A trailing energy chain pulls on a dolly with up to 600 N along the rail, and this post brings that pull from a side arm down to the dolly's deck. With x measured outward from the axis of a column whose foot is 130 mm across, y along the rail and z up from the deck, the arm's tab lies flat against the plane x 140 between z 79 and 121, with clearance holes for M8 at y 8 and -28, z 100. The deck has M8 threads at x 98, y -31 and 21, the chain pulls at x 238, z -13, a cover over the post ends at x 146, and ten are needed a year for outdoor use.

The deck is level and the tab upright, so an angle joins them. It is laser-cut from 8 mm steel and bent once, with no weld. The foot runs from x 82 to 140 and stays 17 mm clear of the column's foot. The upright ends at z 121, level with the tab's top, and is tapped M8, so the arm is screwed on from outside and nobody has to hold a nut under the cover.

The chain pulls 102 mm outside the upright's middle, so it twists the plate with 61 N m. On 80 x 8 mm that is 3 x 61,000 / (80 x 8²) = 36 MPa of shear, about a quarter of what the steel stands. Bending adds little, since the pull lies in the direction of the 80 mm width. The inside radius of the bend is 10 mm, and powder coating keeps off rust.

The part in OpenSCAD (millimetres):

```openscad
// Tow post.

$fn = 96;

RAIL_H = 60;
SLEEPER = 40;
POST_H = 50;
RAIL_Z = SLEEPER + POST_H + RAIL_H / 2;
ROLLER_W = 52;
CORE_FLANGE = [54, 2];
PIN_COLLAR = [20, 8];
PLATE_T = 15;
CARRIER_Z = RAIL_Z + ROLLER_W / 2 + CORE_FLANGE[1] + PIN_COLLAR[1];
CHASSIS_Z = CARRIER_Z + PLATE_T;
DECK_Z = CHASSIS_Z + PLATE_T;
TOW_Z = 265;
TOW_ARM_H = 42;
TOW_TAB_SCREWS = [8, -28];
TOW_POST_X = 140;
TOW_POST_T = 8;
TOW_POST_Y = [-45, 35];
TOW_POST_FOOT = 58;
TOW_POST_SCREWS = [[98, -31], [98, 21]];
CLEAR_M8 = 9;
UP = [0, 0, 0];
RIGHT = [0, 90, 0];
eps = 0.01;

// Holes down from points on a face; up is the rotation that turns z out of the face.
module holes(points, d, depth, up = UP) {
    for (p = points)
        translate(p)
            rotate(up)
                translate([0, 0, -depth - eps])
                    cylinder(d = d, h = depth + 2 * eps);
}

function arc(centre, r, from, to, steps = $fn / 4) =
    [for (i = [0:steps])
        let (a = from + (to - from) * i / steps)
        centre + r * [cos(a), sin(a)]];

// The section of a bent sheet of thickness t, with its outer corner at [x, 0].
module folded(x, foot, top, t, radius) {
    bend = [x - t - radius, t + radius];
    polygon(concat(
        [[x - foot, 0]],
        arc(bend, radius + t, -90, 0),
        [[x, top], [x - t, top]],
        arc(bend, radius, 0, -90),
        [[x - foot, t]]
    ));
}

TOW_TAB_Z = TOW_Z + TOW_ARM_H / 2;

top = TOW_Z + TOW_ARM_H - DECK_Z;

difference() {
    translate([0, TOW_POST_Y[1], 0])
        rotate([90, 0, 0])
            linear_extrude(TOW_POST_Y[1] - TOW_POST_Y[0])
                folded(TOW_POST_X, TOW_POST_FOOT, top, TOW_POST_T, 1.25 * TOW_POST_T);
    holes([for (p = TOW_POST_SCREWS) [p[0], p[1], TOW_POST_T]], CLEAR_M8, TOW_POST_T);
    holes([for (y = TOW_TAB_SCREWS) [TOW_POST_X, y, TOW_TAB_Z - DECK_Z]], 8, TOW_POST_T, RIGHT);
}
```
